- Job: the floor of an electrical cabinet in a machine's column. It keeps dropped screws and wire ends out of a tool slide below.
- Datum: y back from the platen's axis, z up from the deck.
- Side members: inner faces 608 apart, back edges at y 826.5.
- Front wall of the cabinet: rear face at y 611.9.
- Tool slide below: fixed parts up to z 333; a moving ram up to z 325, which runs out past the back edge.
- The panel of electrical devices above starts at z 365. Cables pass behind the back edge.
- Load: a few tied cables and a hand during wiring.
- Dry, indoors; 40 a year.

Only 32 mm separate the slide from the device panel, so this floor has to be thin and still not sag over 608 mm. A 1.9 mm sheet of DC01 with one folded edge does that.

Both ends are welded to the side members, and the front edge lies against the cabinet's wall. The back edge is free, so I fold it down by 20 mm as a stiffening lip. Folded up, the lip would stand in the way of cables and tools.

The top lies at z 358, 7 mm under the device panel. The sheet's underside clears the slide's fixed parts by 23 mm, and the lip ends 13 mm above the moving ram. The depth of 214.6 mm runs from the front wall to the back edges of the side members, so the cables pass freely behind it. It is laser-cut and needs a single bend.

The model, in CadQuery:

```python
"""Cabinet floor. The origin is midway between the side members, at the brief's y 610 and z 358, level with the sheet's top."""

import cadquery as cq

BACK = 930
BAY = 610
SKIN = 1.9
TUBE = 76.2
SILL = 25.4
FRAME_BACK = BACK - SKIN - SILL
WEB_X = 304
WEB_BACK = FRAME_BACK - TUBE

# Folded sheet, bent at an inside radius of one thickness
floor = (
    cq.Workplane("YZ")
    .moveTo(WEB_BACK - BAY, -20)
    .lineTo(WEB_BACK - BAY, -2 * SKIN)
    .tangentArcPoint((-2 * SKIN, 2 * SKIN))
    .lineTo(SKIN, 0)
    .lineTo(SKIN, -SKIN)
    .lineTo(WEB_BACK - BAY - 2 * SKIN, -SKIN)
    .tangentArcPoint((SKIN, -SKIN))
    .lineTo(WEB_BACK - BAY - SKIN, -20)
    .close()
    .extrude(WEB_X, both=True)
)

result = floor
```
